Coolant from the 45 tubes of a generator set's radiator collects in this tank, at up to 0.9 bar, and leaves for the engine's pump; 400 a year. Its open edge stands in a brass tray, 67 × 491 mm inside, round tube ends that cover 50 × 442 mm, and a shelf lies 90 mm below the tray's floor, of which two saddles and their mounts take 34 mm. Measured from the radiator's middle and the tray's floor, the engine side takes a hose neck with a 26 mm spigot at 205 mm along and 28 mm down, and a drain boss with a 13 mm spigot at 39 mm along on the same half and 33 mm down; the saddles grip the lowest 20 mm of both long walls from 60 to 190 mm each side of the middle, and carry up to 785 N together in a jolt.

A seamless shell is the surest way to hold hot coolant under pressure, so I draw the tank from 1 mm brass C260, in two strokes with an anneal between. Brass solders readily to tray, neck and boss. The tank is 486 mm long and 62 mm wide, which leaves a gutter of about 2.7 mm for solder in the tray, and 90 − 34 = 56 mm deep.

At 0.9 bar each long wall takes about 0.09 × 486 × 56 = 2450 N. Five upright beads a side, 78 mm apart and 1.2 mm proud, stiffen it. They fade out 22 mm above the floor, so the saddles lie on plain wall. The drain sits midway between two beads and the neck beyond the last, both on flat metal.

The long bottom edges have a radius of 12 mm and the lower end corners 24 mm, which helps the draw. Both holes are pierced 0.1 mm larger than their spigots.

The part in CadQuery (millimetres):

```python
"""Bottom tank, drawn crown upward: z = 0 is its open edge, on the tray's floor, and +z points down in the set.
The origin is in the middle of its length and width; the engine side is -x, and the neck and the drain lie on the -y half."""

import cadquery as cq

TANK_L = 486
TANK_W = 62
TANK_H = 56
TANK_T = 1
TANK_R = 12
TANK_END_R = 24
BEAD_PITCH = 78
SOLDER_GAP = 0.1
NECK_Z = 28
BOTTOM_NECK_Y = 205
NECK_SPIGOT = 26
TANK_DRAIN = (-39, 33)
DRAIN_SPIGOT = 13
SADDLE_H = 20  # the height of wall that the saddles grip


def drill(d, place):
    return cq.Workplane("YZ").moveTo(*place).circle(d / 2).extrude(-TANK_W)


BOTTOM_TANK = (TANK_H, (-2, -1, 0, 1, 2), TANK_H - SADDLE_H)


def tank_form(inset, high, beads, bead_top):
    """A drawn tank's outside, or its inside at a wall's inset, with upright stiffening beads."""
    bead = (
        cq.Workplane("XZ")
        .lineTo(7 - inset, 0)
        .lineTo(7 - inset, bead_top - 6)
        .tangentArcPoint((1, bead_top - inset), relative=False)
        .lineTo(0, bead_top - inset)
        .close()
        .revolve(360, (0, 0, 0), (0, 1, 0))
    )
    body = (
        cq.Workplane("XY")
        .box(TANK_W - 2 * inset, TANK_L - 2 * inset, high - inset, centered=(True, True, False))
        .edges("|X and >Z")
        .fillet(TANK_END_R - inset)
        .faces("|X")
        .edges("not <Z")
        .fillet(TANK_R - inset)
    )
    for i in beads:
        for s in (-1, 1):
            body = body.union(bead.translate((s * (TANK_W / 2 - 5.8), i * BEAD_PITCH, 0)))
    return body


result = (
    tank_form(0, *BOTTOM_TANK)
    .cut(tank_form(TANK_T, *BOTTOM_TANK))
    .cut(drill(NECK_SPIGOT + SOLDER_GAP, (-BOTTOM_NECK_Y, NECK_Z)))
    .cut(drill(DRAIN_SPIGOT + SOLDER_GAP, TANK_DRAIN))
)
```
